In a serving robot, this pin is the hinge between a U-shaped steel bracket and what swings in it: twice a wheel rocker on two plain bushes of 8.04 mm bore, and twice the top eye of a damper between spacers of 8.1 mm bore. The bracket's two ears are 5 mm thick and 32.6 mm apart, with reamed 8.00 mm holes in line, and each bush is 10 mm long and ends about 0.3 mm from an ear. The rocker's drive wheel stands 115 mm ahead of the pin and 55 mm outboard of the bracket's middle; its caster swivels about an axis 39 mm behind the pin and 59 mm inboard, with 20 mm of trail. The joint rocks up to 4 degrees each way, indoors and near the floor, under up to 1,000 N across the pin with shocks included; it must go in from one side, stay put, and come out again with hand tools, and 4,000 are needed a year.

The pin has to cross 42.6 mm of bracket, turn freely in the bushes and come out for service. I make it 7.96 mm in diameter, which leaves 0.04 mm in the ears and 0.08 mm in the bushes.

The rocker's load doesn't act in the middle of the bracket. Wheel and caster share it by their distances from the pin, and with the caster swivelled its worst way it acts 50 mm inboard. The ears are 37.6 mm apart from middle to middle, so 1,000 N puts 500 + 1,000 x 50 / 37.6 = 1,830 N on the inner one, about 7.8 mm from the middle of the bush. That bends the pin with 14.3 N m, or 288 MPa. Normalised C45 yields at 340 MPa, so it takes this without further heat treatment, but with only 18% to spare.

A 12 mm head stops it on one side. On the other, a groove of 6 mm diameter and 0.8 mm width takes a standard DIN 6799 clip, which pushes on from the side and needs no thread. The groove starts 0.6 mm beyond the ear, so the clip always goes in. It lies outside the ears, where the pin isn't bent. The tip has a 0.5 mm chamfer to find the second ear. All of it is turned from bar, and the pin is then blackened against rust.

The part in CadQuery (millimetres):

```python
"""Pivot pin."""

import cadquery as cq

PIN_D = 8
PIN_PLAY = 0.04
CLIP_GROOVE = 6
CLIP_SLOT = 0.8
CLEVIS_GAP = 32.6
CLEVIS_T = 5


def turned(profile):
    """A round piece from its half section (radius, z)."""
    return cq.Workplane("XZ").polyline(profile).close().revolve(360, (0, 0), (0, 1))


CLEVIS_OUT = CLEVIS_GAP + 2 * CLEVIS_T
LEAD_IN = 0.5
PIN_HEAD, PIN_HEAD_T, PIN_END, PIN_FLOAT = 12, 2.5, 2.5, 0.6


def grooved_pin(grip):
    """Head on z = 0, shank toward -z, with a groove for a DIN 6799 clip beyond the grip."""
    r, near = (PIN_D - PIN_PLAY) / 2, -grip - PIN_FLOAT
    far = near - CLIP_SLOT
    return turned([(0, far - PIN_END), (r - LEAD_IN, far - PIN_END), (r, far - PIN_END + LEAD_IN), (r, far), (CLIP_GROOVE / 2, far), (CLIP_GROOVE / 2, near), (r, near),
                   (r, 0), (PIN_HEAD / 2, 0), (PIN_HEAD / 2, PIN_HEAD_T - LEAD_IN), (PIN_HEAD / 2 - LEAD_IN, PIN_HEAD_T), (0, PIN_HEAD_T)])


def make_pivot_pin():
    return grooved_pin(CLEVIS_OUT)


result = make_pivot_pin()
```
